Hose water must stay out between a robot's hull and its latched lid, whose inward rims face each other 2 mm apart. Measured from the hull's rear end and middle line, the hull's rim is flat from 4 to 15 mm and from 575 to 586 mm at the ends, and from 127 to 138 mm at each side; the lid's rim is flat from 4 to 10 mm, from 580 to 586 mm, and from 128 to 134 mm. On the left, a shaft block with its own seal interrupts the joint over 54 mm, centred 503 mm from the rear; 200 sets a year are built, for IP65.

The joint is flat, so a strip cut from closed-cell foam sheet is enough. It needs no groove in either rim.

The foam is 3.2 mm thick and closes to 2 mm, a squeeze of 38%. That leaves room for the waviness of welded sheet.

The ring measures 582 × 272 mm outside and is 8 mm wide. It lies wholly on the hull's flat, and takes in the full 6 mm of the lid's. Outer corners are rounded to 3 mm.

On the left the ring is open for 54 mm, so its ends butt against the shaft block's seal instead of running under it.

CAD program (build123d, mm):

```python
"""Lid gasket. X points forward and Y left; the origin is on the hull's middle line, 100 mm ahead of its rear end, and Z = 0 is the top of the hull's rim."""

import math
from functools import cache
from build123d import *

SHEET, BEND = 2, 2  # aluminium sheet and its inside radius
REAR = -100
FRONT = 490
LID_Y = 138
LID_RIM = 10
GASKET_T, GASKET_W = 3.2, 8
PIVOT_X = 544
ARM_ANGLE = 22
CASE = 152
MOTOR_X = PIVOT_X - CASE * math.cos(math.radians(ARM_ANGLE))
ARCH_R = 22
ARCH_FOAM = 5
CUT = Mode.SUBTRACT


@cache
def make_lid_gasket():
    length, width = FRONT - REAR - 2 * (SHEET + BEND), 2 * (LID_Y - LID_RIM + GASKET_W)
    with BuildPart() as gasket:
        with BuildSketch():
            with Locations(((REAR + FRONT) / 2, 0)):
                RectangleRounded(length, width, 3)
                RectangleRounded(length - 2 * GASKET_W, width - 2 * GASKET_W, 1, mode=CUT)
            with Locations((MOTOR_X, LID_Y)):
                Rectangle(2 * (ARCH_R + ARCH_FOAM), 4 * GASKET_W, mode=CUT)
        extrude(amount=GASKET_T)
    return gasket.part


result = make_lid_gasket()
```
